- Sprung lid of a 32 A coupler: it keeps splashes out of the empty mouth and, when open, hooks behind the plug's lug.
- Datum: centre of the mouth; z toward the cable, hinge at -x.
- Collar: 70 mm across, with a ridge 12 mm wide out to x = 41.3.
- Foam, 3 mm thick with a 61 mm bore, is glued inside the lid. The rim, at z = 0, must press 0.8 mm into it.
- Hinge: 4 mm pin at x = -52, z = 15.5, through brackets 5 mm thick at y = ±18.6. Their noses stop the lid at 120 degrees.
- A torsion spring between them, 10.8 mm across, closes the lid with about 195 N mm.
- Lug of a seated plug: tip at x = -43.5, z = -59, rear face raked 10 degrees. It pulls with 100 N.
- Shut, the catch has a pocket at x = 21.5 to 29.5, 11.2 mm wide, to z = 3.3.
- Rating plate: 23 mm square.
- -20 to +40 °C; 10,000 a year.

The foam's squeeze sets the height: the plate's inner face lies at z = -2.2, so the 3 mm foam reaches 0.8 mm past the rim. The plate is 3.5 mm thick, because the spring bends it for as long as a plug holds it open and PA6 creeps. A skirt reaches 4.3 mm over the collar and sheds water. A tongue over the ridge gives the thumb a hold.

Measured along the lid, the catch stands 73.5 mm from the hinge axis, which puts it 0.6 mm behind the lug. It is raked 10 degrees like the lug, so a pull draws the lid in. The catch is 10 mm wide and 2.4 mm thick at its root; 100 N at its 5 mm high tip would give 100 x 5 / 9.6 = 52 MPa there, too much for damp PA6. Three gussets deepen the root to 8 mm.

Ears 3.5 mm thick run outside the brackets, and a web between them takes the spring's leg. Hoods over the brackets meet their noses at 120 degrees.

I mould it in tough, flame-rated PA6, with a side pin for each ear's hole. A recess 0.4 mm deep takes the rating plate.

The model, in build123d:

```python
"""Lid."""

from math import cos, radians, sin, tan
from build123d import *

DRAFT = 0.5
PLAY = 0.2  # a side, between moulded pieces
RIB_T = 1.2
RIDGE_W = 12
RIDGE_R = 41.3
RAKE = 10
LID_D, LID_H, PLATE_SIDE = 76.5, 10, 23
LID_T = 3.5  # against creep while a plug holds it open
LID_GAP = 2.2
HINGE_X = -52
HINGE_Z = 15.5
HINGE_PIN_L = 50
EAR_R = 5.5
HEEL = (11, -6.5)
BRACKET_Y = 18.6
BRACKET_T = 5
EAR_T = 3.5
WEB_T = 2.2
HOOD_END = 91
HOOD_R = 4.5
HINGE_HOLE = 4.2
CATCH_R, CATCH_T, CATCH_W, CATCH_H, GUSSET_L = 21.5, 2.4, 10, 5, 8  # its face stands 0.6 behind the lug of a seated plug
COIL_WIRE = 1.6
COIL_R = 4.6
LID_LEG = 59
LID_TOP = -LID_GAP - LID_T
LEG_SEAT = COIL_R + COIL_WIRE / 2
HINGE = Plane((HINGE_X, 0, HINGE_Z), x_dir=(1, 0, 0), z_dir=(0, 1, 0))  # x toward the axis, y toward the mouth
CUT = Mode.SUBTRACT


def lean(height, draft=DRAFT):
    """What a drafted feature loses across, over its height."""
    return 2 * abs(height) * tan(radians(draft))


def block(width, length, wide_z, narrow_z, x=0, y=0, radius=0, draft=DRAFT):
    """A drafted block, sized at its wide end."""
    with BuildPart() as feature:
        with BuildSketch(Plane.XY.offset(wide_z)), Locations((x, y)):
            RectangleRounded(width, length, radius) if radius else Rectangle(width, length)
        extrude(amount=narrow_z - wide_z)
        sides = feature.faces().filter_by(Plane.XY, reverse=True)
    return feature.solid().draft(sides, Plane((0, 0, wide_z), z_dir=(0, 0, narrow_z - wide_z)), draft)


def peg(d, from_z, to_z, draft=DRAFT):
    """A round boss or core pin of diameter d at from_z; it narrows toward to_z, or widens with a negative draft."""
    return turned((0, from_z), (d, from_z), (d - lean(to_z - from_z, draft), to_z), (0, to_z))


def turned(*outline):
    """An outline of (diameter, z) revolved about z."""
    with BuildPart() as feature:
        with BuildSketch(Plane.XZ):
            Polygon(*[(d / 2, z) for d, z in outline], align=None)
        revolve(axis=Axis.Z)
    return feature.part


def prism(plane, width, *outline):
    """An outline extruded to both sides of its plane."""
    with BuildPart() as feature:
        with BuildSketch(plane):
            Polygon(*outline, align=None)
        extrude(amount=width / 2, both=True)
    return feature.part


def slant(angle, along, aside):
    """A point along a ray from the origin, and to the left of it."""
    a = radians(angle)
    return along * cos(a) - aside * sin(a), along * sin(a) + aside * cos(a)


def ear_outline():
    with BuildSketch(HINGE) as outline:
        rim, top = -HINGE_X - LID_D / 2, HINGE_Z - LID_TOP
        Polygon(slant(-97, EAR_R, 0), HEEL, (rim + 3, top - LID_H), (rim + 13, top - LID_H), (rim + 13, top),
                (rim + 1, top), slant(131, EAR_R, 0), align=None)
        Circle(EAR_R)
    return outline.sketch


def hinge_pockets():
    """The rooms between the lid's ears: before and behind the web on which the spring's leg lies, and under the hood over each bracket."""
    back, top = HINGE_Z + 8, HINGE_Z + LID_GAP
    width, slot = 2 * BRACKET_Y - BRACKET_T - 2 * PLAY, BRACKET_T + 2 * PLAY + lean(back - LID_TOP)
    toe, far = (slant(LID_LEG, along, -LEG_SEAT) for along in (LEG_SEAT + 2 * PLAY, 30))
    heel, root = (slant(LID_LEG, along, -LEG_SEAT - WEB_T) for along in (LEG_SEAT + 2 * PLAY, 23))
    disc = peg(LID_D, LID_TOP + LID_H, LID_TOP, 0)
    before = prism(HINGE, HINGE_PIN_L, toe, far, (-8, far[1]), (-8, -8), (toe[0], -8)) & block(2 * LID_D, width, LID_TOP, back)
    behind = prism(HINGE, width + 2 * PLAY, (toe[0], -8), (25, -8), (25, root[1]), root, heel, toe) - disc
    under = prism(HINGE, HINGE_PIN_L, (-8, -8), (25, -8), (25, top), (16, top), slant(54, HOOD_R, 0),
                  slant(HOOD_END, HOOD_R, 0), slant(HOOD_END, 9, 0), (-8, 9)) - disc
    return [before, behind, *(under & block(2 * LID_D, slot, back, LID_TOP, y=y) for y in (-BRACKET_Y, BRACKET_Y))]


edge, tip = LID_TOP + LID_H, CATCH_H - LID_GAP
catch = [(CATCH_R, -LID_GAP), (CATCH_R + CATCH_H * tan(radians(RAKE)), tip), (CATCH_R + CATCH_T - PLAY, tip)]
with BuildPart() as lid:
    extrude(ear_outline(), HINGE_PIN_L, both=True)
    add(block(2 * LID_D, 2 * (BRACKET_Y + EAR_T + 2 * PLAY) + BRACKET_T, HINGE_Z + 8, LID_TOP), mode=Mode.INTERSECT)
    add(hinge_pockets(), mode=CUT)
    disc = peg(LID_D, edge, LID_TOP, 3)
    add(disc.fillet(2, disc.edges().group_by(Axis.Z)[0]))
    add(block(RIDGE_R + 1, RIDGE_W + 6, edge, LID_TOP, (RIDGE_R + 1) / 2, radius=2))  # tongue over the keyway
    add(peg(LID_D - 4, edge, -LID_GAP, 3), mode=CUT)
    add(block(LID_D, RIDGE_W + 1.4, edge, -LID_GAP, LID_D / 2), mode=CUT)
    add(prism(Plane.XZ, CATCH_W, *catch, (CATCH_R + CATCH_T, -LID_GAP)) & block(LID_D, CATCH_W, -LID_GAP, edge))
    with GridLocations(0, CATCH_W / 3, 1, 3):  # gussets behind the catch
        add(prism(Plane.XZ, CATCH_W, *catch, (CATCH_R + GUSSET_L, -LID_GAP)) & block(LID_D, RIB_T, -LID_GAP, edge))
    with Locations(HINGE):
        Cylinder(HINGE_HOLE / 2, HINGE_PIN_L, mode=CUT)
    with Locations((0, 0, LID_TOP)):  # field for the rating plate
        Box(PLATE_SIDE, PLATE_SIDE, 0.8, rotation=(0, 0, 45), mode=CUT)

result = lid.part
```
